Opening the lid of this busbar tap-off box disconnects it. The part, inside the lid, carries the switch blades and bars the lid while a mounting hook is open. 4,000 a year.

Zero: lid's middle (x), case's front wall (y), lid's outer face (z, inward). Lid 1.2 mm thick.

- Four U-shaped copper blades, 3 mm thick, bridges 14 mm deep: x −52, −26, 0, 26; y 81 to 149; tips at z 55, the last at 59. 125 A, 690 V, arcs at the tips; 61 N to withdraw.
- Switch housing above: z 32.
- Moulded cap's bosses, 7 mm across, ending at z 6.8: x ±28, y 62 and 163. Each takes a 3.5 mm tapping screw, which holds the part.
- Hook handles, 6 mm rods at z 9: locked, along x ±89.5, y 105 to 137; open, pointing inward at y 105. Locked ones must stay locked; an open one must hold the lid 23 mm off, under 200 N.
- M6 lid bolt at x 0, y 15, pulling against a bracket at z 11. The lid must stop there. A retaining washer, 10 mm across, rides on the bolt between lid and bracket.

The part has to insulate the blades, block the handles and set how far the lid closes. One moulding in glass-filled, flame-retardant polyamide does all three beside the arcs.

The blades are moulded in. At least 2 mm of plastic surrounds each bridge, so live copper leaves only through the top face.

That face is at z 30. An open handle's near side is at z 6, so it stops the lid 24 mm off, and 2 mm stays free under the housing. A wing on each side reaches x 85, 1.5 mm from a locked handle, which can then hardly turn. The 2.5 mm walls stand on the lid and take the 200 N straight into the sheet.

The bolt passes through a sleeve 9.8 mm long, which clamps between lid and bracket.

Of the four sockets on the cap's bosses, one is round and one slotted. The other two have 0.6 mm of play all round: over the 115 mm from corner to corner, a 0.5% difference in shrinkage is 0.58 mm. The screws move with the bosses, so their holes need that play too. A 4.2 mm hole round a 3.5 mm screw would leave only 0.35 mm; the holes are 4.8 mm, which leaves 0.65 mm. With the screw 0.58 mm off centre, its 6.6 mm head still laps the hole's edge by 0.3 mm.

The part in CadQuery (millimetres):

```python
"""Blade carrier."""

import cadquery as cq

SHEET = 1.2
BOLT_Y = 15
BRACKET_Z = 11
PITCH = 26
POLES = [i * PITCH for i in (-2, -1, 0, 1)]
LINE_Y = 90
LOAD_Y = 140
CLIP_W = 18
BLADE_T = 3
ROOT = 14
BLADE_Z0, BLADE_Z1 = 9.5, 55
NEUTRAL_LEAD = 4  # the neutral's blade stands higher: it makes first and breaks last
BLADE_PLACES = [(x, (LINE_Y + LOAD_Y) / 2, NEUTRAL_LEAD if x == POLES[-1] else 0) for x in POLES]
DRAFT = 0.6
WALL = 2.5
ROUND = 1.2
HOOK_X = 89.5
HOOK_Y = 105  # the axes on which the hooks' handles turn
ROD_D = 6
HANDLE_L = 32
CARRIER_Y0 = 48
CARRIER_Y1 = 178
CARRIER_Z = 30
CAP_BOSS_Z = 6.8
CAP_SCREWS = [(x, y) for x in (-28, 28) for y in (62, 163)]
CAP_BOSS_D, SOCKET_PLAY, CARRIER_HOLE = 7.2, 1, 4.8  # the play of sockets and screw holes takes up the two mouldings' shrinkage


def level(z):
    return cq.Workplane("XY", origin=(0, 0, z))


def mirrored(half):
    return half + [(-x, z) for x, z in reversed(half)]


def edges_at(part, at):
    """The edges whose middles lie at one height."""
    return part.edges().filter(lambda e: abs(e.Center().z - at) < 0.01)


def rounded(workplane, points, r):
    """A closed outline with rounded corners, ready to extrude."""
    outline = cq.Wire.makePolygon([workplane.plane.toWorldCoords(p) for p in points], close=True)
    return workplane.newObject([outline.fillet2D(r, outline.Vertices())]).toPending()


def make_blade():
    outer, inner = (LOAD_Y - LINE_Y + CLIP_W) / 2, (LOAD_Y - LINE_Y - CLIP_W) / 2
    outline = mirrored([(outer, BLADE_Z0), (outer, BLADE_Z1), (inner, BLADE_Z1), (inner, BLADE_Z0 + ROOT)])
    return rounded(cq.Workplane("YZ"), outline, 1.4).extrude(BLADE_T / 2, both=True)


def carrier_plan():
    """Outline of the blade carrier: its wings bar the hooks' handles."""
    wing, y0, y1 = HOOK_X - ROD_D / 2 - 1.5, HOOK_Y - 12, HOOK_Y + HANDLE_L
    outline = mirrored([(62, CARRIER_Y0), (62, y0), (wing, y0), (wing, y1), (62, y1), (62, CARRIER_Y1)])
    return rounded(level(SHEET), outline, 5)


inside = CARRIER_Z - WALL
carrier = carrier_plan().extrude(CARRIER_Z - SHEET, taper=DRAFT)
carrier = edges_at(carrier, CARRIER_Z).fillet(ROUND + WALL)
carrier = carrier.cut(carrier_plan().offset2D(-WALL).extrude(inside - SHEET, taper=DRAFT))

for x, y, z in BLADE_PLACES:  # sheaths
    carrier = carrier.union(
        level(inside)
        .pushPoints([(x, y)])
        .rect(BLADE_T + 4.4, LOAD_Y - LINE_Y + CLIP_W + 4.4)
        .extrude(z + BLADE_Z0 - 2 - inside, taper=DRAFT)
    )

# screw wells, whose sockets sit on the cap's bosses
carrier = carrier.union(
    level(inside).pushPoints(CAP_SCREWS).circle(6.7).extrude(CAP_BOSS_Z - 2 - inside, taper=DRAFT)
)
carrier = edges_at(carrier, inside).fillet(ROUND)

# a round socket and a slotted one locate; the other two are clear
carrier = (
    carrier.copyWorkplane(level(CAP_BOSS_Z))
    .pushPoints(CAP_SCREWS[:1])
    .circle(CAP_BOSS_D / 2)
    .pushPoints(CAP_SCREWS[1:2])
    .slot2D(CAP_BOSS_D + SOCKET_PLAY, CAP_BOSS_D, 90)
    .pushPoints(CAP_SCREWS[2:])
    .circle((CAP_BOSS_D + SOCKET_PLAY) / 2)
    .cutBlind(-2)
)
carrier = (
    carrier.copyWorkplane(level(CARRIER_Z))
    .pushPoints(CAP_SCREWS)
    .circle(4.5)
    .cutBlind(CAP_BOSS_Z + WALL - CARRIER_Z, taper=DRAFT)
    .pushPoints(CAP_SCREWS)
    .hole(CARRIER_HOLE)
)

# arm with a sleeve, through which the lid bolt clamps
arm = level(SHEET).box(14, CARRIER_Y0 + 1 - BOLT_Y, WALL, centered=(True, False, False)).translate((0, BOLT_Y, 0))
sleeve_at = cq.Vector(0, BOLT_Y, SHEET)
carrier = (
    carrier.union(arm)
    .union(cq.Workplane(obj=cq.Solid.makeCone(8.3, 8.2, BRACKET_Z - SHEET, sleeve_at)))
    .cut(cq.Workplane(obj=cq.Solid.makeCone(5.55, 5.65, BRACKET_Z - SHEET, sleeve_at)))
)

for place in BLADE_PLACES:
    carrier = carrier.cut(make_blade().translate(place))

result = carrier
```
